In a prosthetic ankle this fork holds the actuator's upper pin on the tip of a leaf spring. Take the pin's axis as datum. The pin is 10 mm in diameter, must not turn in the fork, and passes through the actuator's eye, which is 13 mm wide with its shims. The leaf is 1.5 mm thick and 17 mm wide, lies level with the axis, and ends 11 mm behind it. Its two 3.1 mm holes are 14 mm behind the axis and 8 mm apart. A magnet 3 mm in diameter and 3 mm long must face left, toward a sensor, 14 mm behind and 3.5 mm below the axis. Frame faces stand 18 mm apart; the left one ends 7.5 mm behind the axis, and behind its end the sensor's board lies 3.5 mm further out. The spring force is about 75 N up and down. The rearward push is 1 kN at each step and 2.7 kN in a stumble; a forward pull reaches 0.3 kN and 1.6 kN. Production is 20 a year.

The rearward push decides how the fork meets the leaf. Two M3 screws would have to take it in shear, so the leaf's tip butts against both cheeks instead, and the screws take only the smaller pull. The cheeks offer 2 × 1.95 × 1.5 = 5.9 mm², which sees 170 MPa at each step and 460 MPa in a stumble. 42CrMo4 carries that. The same contact squares the fork to the leaf.

The part is 17 mm wide, which leaves 0.5 mm to each frame face. The gap is 13.1 mm, 0.1 mm more than the eye with its shims. The bore is 9.98 mm, so the 10 mm pin is pressed in and cannot turn, and at least 2 mm of steel surrounds it.

Behind the cheeks a ledge 6.25 mm thick carries the leaf and takes the screws from above. A side recess 1.2 mm deep locates the magnet for bonding. The other 1.8 mm stands out behind the end of the frame face, 2.2 mm short of the sensor's board. Everything mills from one block.

The model, in CadQuery:

```python
"""Clevis. The leaf's tip butts against both cheeks, which squares the clevis and takes the actuator's push to the rear.

x runs forward, y to the left and z up. The pin's axis lies at x = 12, z = 94, and the middle of the fork's width at y = -4.5."""

import cadquery as cq

PIVOT = (12, 94)  # the pin's axis: x, z
ACTUATOR_Y = -4.5
LEAF_T, LEAF_W, LEAF_TIP = 1.5, 17, 1
LEAF_SEAT = PIVOT[1] - LEAF_T / 2
CLEVIS_SIDE = [(-5, 87), (19, 87), (19, 101), (7, 101), (LEAF_TIP, 95), (LEAF_TIP, LEAF_SEAT), (-5, LEAF_SEAT)]
CLEVIS_GAP = 13.1
CLEVIS_SCREWS = [(-2, ACTUATOR_Y - 4), (-2, ACTUATOR_Y + 4)]
MAGNET_AT = (-2, 90.5)
MAGNET_D = 3
MAGNET_SEAT = 1.2
UPPER_PIN_D = 10
CLEVIS_BORE = UPPER_PIN_D - 0.02

far = ACTUATOR_Y + LEAF_W / 2
far_side = cq.Workplane("XZ", origin=(0, far, 0))

# side view, with its rounded corners
clevis = (
    cq.Workplane("XZ", origin=(0, far, 0))
    .polyline(CLEVIS_SIDE)
    .close()
    .extrude(LEAF_W)
    .edges("|Y").edges(">Z").edges("<X")
    .fillet(6)
    .edges("|Y and >X")
    .fillet(6.9)
)

# gap between the cheeks
clevis = clevis.cut(
    cq.Workplane("XY")
    .box(30, CLEVIS_GAP, 30, centered=(False, True, True))
    .translate((LEAF_TIP, ACTUATOR_Y, PIVOT[1]))
)

# pin bore, with a lead-in on the far side
clevis = (
    clevis.copyWorkplane(far_side)
    .moveTo(*PIVOT)
    .circle(CLEVIS_BORE / 2)
    .cutBlind(LEAF_W)
    .faces(">Y")
    .edges(cq.selectors.RadiusNthSelector(0))
    .chamfer(0.3)
)

# magnet seat
clevis = (
    clevis.copyWorkplane(far_side)
    .moveTo(*MAGNET_AT)
    .circle((MAGNET_D + 0.1) / 2)
    .cutBlind(MAGNET_SEAT)
)

# screw holes
clevis = clevis.cut(
    cq.Workplane("XY", origin=(0, 0, PIVOT[1]))
    .pushPoints(CLEVIS_SCREWS)
    .circle(3 / 2)
    .extrude(-10)
)

result = clevis
```
